Liquid runs down the sloping front of a lab instrument, and behind the keypad there are openings in the sheet. Keep it out.

The seal lies between the sheet and a stiff keypad frame of 160 x 78 mm. Eight M3 studs pull the frame down onto round metal spacers, 7 mm across and 1 mm high, so the finished gap is 1 mm. Measured from the frame's centre, x right and y up the slope, the studs are at (±24,±31) and (±72,±31). The spacers must stay in place while the frame is being fitted.

The openings to keep free are one of 75 x 47 mm for a display, centred at (-27,-0.5), and one of 12 x 24 mm for a cable at (67,0), both with 2 mm corners. Expect isopropanol, resist drips and 10 to 40 °C. One per instrument, 300 instruments a year.

A 1 mm gap under a frame held only at its studs calls for something that seals with little force, so that the frame doesn't bow between its studs. Closed-cell EPDM sponge does that, takes up no liquid and stands isopropanol. From 1.5 mm sheet it is squeezed by a third, and the spacers stop it there.

The piece is flat, so it is laser cut from sheet with no tool to make. The outline is 164 x 81 mm. It shows 2 mm at the ends and 1.5 mm along the long edges, so a gasket laid slightly askew still backs the whole frame.

The stud holes are 6.7 mm, 0.3 under the spacers, and the sponge holds these while the frame goes on. Outside each spacer 4.5 mm of sponge remains under the frame. The display and cable openings match those in the sheet, so nothing hangs into them.

The model, in FreeCAD:

```python
"""Panel gasket. Keeps what runs down the slope from the openings behind the keypad."""

import FreeCAD as App
import Part
from FreeCAD import Vector

GASKET_T = 1.5
PANEL_SPACER = (3.2, 7)
SPACER_GRIP = 0.3
PANEL_GASKET, PANEL_GASKET_R = (164, 81), 1
WINDOW_AT = (-27, -0.5)
WINDOW_R = 2
PANEL_STUD_PITCH, PANEL_STUD_Y = 48, 31  # close enough to squeeze the gasket all round
PANEL_NUTS, PANEL_POSTS = ([(x * k * PANEL_STUD_PITCH, y * PANEL_STUD_Y) for y in (-1, 1) for x in (-1, 1)] for k in (0.5, 1.5))
PANEL_STUDS = PANEL_POSTS + PANEL_NUTS
TAIL_AT, TAIL_SLOT = (67, 0), (12, 24)  # for the key board's tail
LCD_CUTOUT = (75, 47)


def rounded_plate(size, radius, thickness, at=(0, 0)):
    """A plate centred on a point, with its upright edges rounded."""
    corner = Vector(at[0] - size[0] / 2, at[1] - size[1] / 2, 0)
    plate = Part.makeBox(size[0], size[1], thickness, corner)
    upright = [e for e in plate.Edges if e.BoundBox.ZLength > thickness / 2]
    return plate.makeFillet(radius, upright)


def panel_openings(window, stud_hole, thickness):
    """For the display, the key board's lead and the studs."""
    openings = [
        rounded_plate(window, WINDOW_R, thickness, WINDOW_AT),
        rounded_plate(TAIL_SLOT, WINDOW_R, thickness, TAIL_AT),
    ]
    for x, y in PANEL_STUDS:
        openings.append(Part.makeCylinder(stud_hole / 2, thickness, Vector(x, y, 0)))
    return openings


gasket = rounded_plate(PANEL_GASKET, PANEL_GASKET_R, GASKET_T)
gasket = gasket.cut(panel_openings(LCD_CUTOUT, PANEL_SPACER[1] - SPACER_GRIP, GASKET_T))

result = gasket
Part.show(result)
```
